- Clamps the piston of an air cylinder onto its rod.
- Rod stem: thread M10 x 1.25, standing 12 mm out of the clamped face, which is the datum.
- The nut sits inside a tubular boss, 16.5 mm in bore and open at the far end, 22.5 mm from the datum. It must not stand out of the boss.
- A tool can reach it only through that open end.
- Pull on the nut: up to 1.1 kN on each return stroke at 10 bar, on top of the clamping force, many times an hour.
- Greased, slightly damp air inside the cylinder.
- Thread locker may be used.
- One per cylinder, 500 cylinders a year.

A standard hexagon nut for this thread won't go into a 16.5 mm bore with a socket round it. So the nut is round, 15.5 mm across, and driven from its end by a 6 mm hexagon key.

The thread is 14 mm deep, so the 12 mm stem never bottoms. On the thread's 61 mm² section the 1.1 kN pull makes 18 MPa, far below what steel bears. The clamping force governs, which is why it isn't aluminium.

Overall length is 22 mm. The socket takes the outer 6 mm and ends 0.5 mm inside the boss, where a key finds it easily. A 6.1 mm pilot hole runs right through, so that the broach cuts only the corners.

Free-cutting steel suits turning, tapping and broaching, and zinc plating guards it against damp air.

The part in FreeCAD (millimetres):

```python
"""Piston nut."""

import math
import FreeCAD as App
import Part
from FreeCAD import Vector

EDGE = 0.3  # broken edge
LEAD = 0.5  # lead-in of bores and spigots
DRILL_POINT = 140
NUT_D, NUT_L, NUT_THREAD_L, NUT_DRILL, NUT_DRILL_L, NUT_HEX, NUT_PILOT = 15.5, 22, 14, 8.8, 16, 6, 6.1
STEM_D = 10


def cone_depth(d):
    """Length of a drill's point."""
    return d / 2 / math.tan(math.radians(DRILL_POINT / 2))


def half_section(*corners):
    """Half of a round piece's section about z, from (diameter, z) corners."""
    points = [Vector(d / 2, 0, z) for d, z in corners]
    return Part.Face(Part.makePolygon(points + points[:1]))


section = half_section(
    # stepped bore, from the pilot hole down to the mouth
    (NUT_PILOT, NUT_L),
    (NUT_PILOT, NUT_DRILL_L + cone_depth(NUT_DRILL - NUT_PILOT)),
    (NUT_DRILL, NUT_DRILL_L),
    (NUT_DRILL, NUT_THREAD_L),
    (STEM_D, NUT_THREAD_L),
    (STEM_D, EDGE),
    (STEM_D + 2 * EDGE, 0),
    # chamfered outside
    (NUT_D - 2 * LEAD, 0),
    (NUT_D, LEAD),
    (NUT_D, NUT_L - LEAD),
    (NUT_D - 2 * LEAD, NUT_L),
)
nut = section.revolve(Vector(0, 0, 0), Vector(0, 0, 1), 360)

# hexagon socket, NUT_HEX across flats
hex_r = NUT_HEX / 2 / math.cos(math.radians(30))
hex_points = [
    Vector(hex_r * math.cos(math.radians(60 * i)), hex_r * math.sin(math.radians(60 * i)), NUT_L)
    for i in range(6)
]
hexagon = Part.Face(Part.makePolygon(hex_points + hex_points[:1]))
nut = nut.cut(hexagon.extrude(Vector(0, 0, NUT_DRILL_L - NUT_L)))

result = nut
Part.show(result)
```
